- Snaps two levers past each other, so that neither can rest halfway.
- Datum: the pin on which both levers turn. They are flat plates, 4.0 mm apart face to face.
- Lower lever: 0.91 mm thick, with a 1.2 mm hole 8.2 mm from the pin.
- Upper lever: 1.21 mm thick, with a 1.5 mm hole 11.2 mm from the pin.
- The holes pass from 21 degrees on one side of each other to 21 on the other. They are 4.6 mm apart at either end and 3.0 mm in the middle.
- The spring must push the holes apart throughout, with a few newtons at most, as a light wire has to trip it.
- A 6.35 mm spacer surrounds the pin between the plates.
- Outdoors, wet. 100,000 a year.

With only 4 mm between the plates, a compression spring in line with the holes would have 3 mm of length left at dead centre. A small torsion spring with two legs puts its coil to one side instead, where there is room.

It is 0.7 mm stainless spring wire, with about 3.5 turns of 2 mm mean radius. The coil is 3.3 mm high and fits between the plates. Its legs are 8 and 8.7 mm long.

Fitted, it is closed by 17 degrees, which gives about 14 N·mm, or some 1.6 N at the holes. In the middle the holes come 1.6 mm closer and the push rises, so the levers are driven away from centre both ways.

Each end turns square to its leg and pivots in its hole. The lower one reaches 6 mm below its plate, so it cannot slip out. The wire bender makes the whole form.

The model, in CadQuery:

```python
"""Trip spring, drawn as fitted. Free, its coil turns through 1236 degrees, not 1253: the bender must leave it so.

The origin is the tip of the lower end, not the pin; x runs up, parallel to the pin.
"""

from math import ceil
import cadquery as cq

SNAP_WIRE = 0.7
TRIP_SPRING = [("FEED", 6.5), ("BEND", 90, 1.1), ("TURN", -90), ("FEED", 8), ("BEND", 1253, 2, -0.75), ("FEED", 8.7), ("TURN", -90),
               ("BEND", 90, 1.1), ("FEED", 3)]


def turn(axis, angle):
    return cq.Location((0, 0, 0), axis, angle)


def after(move):
    """Where a move of the bender leaves the wire's end; the wire runs along x and bends toward y."""
    word, size, *bend = move
    if word == "BEND":
        rise = sum(bend[1:]) * size / 360
        return cq.Location((0, bend[0], 0)) * turn((0, 0, 1), size) * cq.Location((0, -bend[0], rise))
    return cq.Location((size, 0, 0)) if word == "FEED" else turn((1, 0, 0), size)


diameter = SNAP_WIRE
moves = TRIP_SPRING

here, lengths = cq.Location((0, 0, 0)), []
for move in moves:
    word, size, *bend = move
    section = cq.Workplane("YZ").circle(diameter / 2)
    if word == "FEED":
        lengths.append(section.extrude(size).val().moved(here))
    elif len(bend) == 1:
        lengths.append(section.revolve(size, (bend[0], 0), (bend[0], 1)).val().moved(here))
    elif bend:
        (radius, pitch), count = bend, ceil(size / 90)
        helix = cq.Wire.makeHelix(abs(pitch), abs(pitch) * size / 360 / count, radius, lefthand=pitch < 0)
        start = cq.Location((0, radius, 0)) * turn((0, 0, 1), -90) * turn((1, 0, 0), 180 if pitch < 0 else 0)
        quarter = section.sweep(cq.Workplane(obj=helix.moved(start)), isFrenet=True).val()
        lengths += [quarter.moved(here * after(("BEND", n * size / count, *bend))) for n in range(count)]
    here = here * after(move)

result = cq.Workplane("XY").newObject(lengths).combine()
```
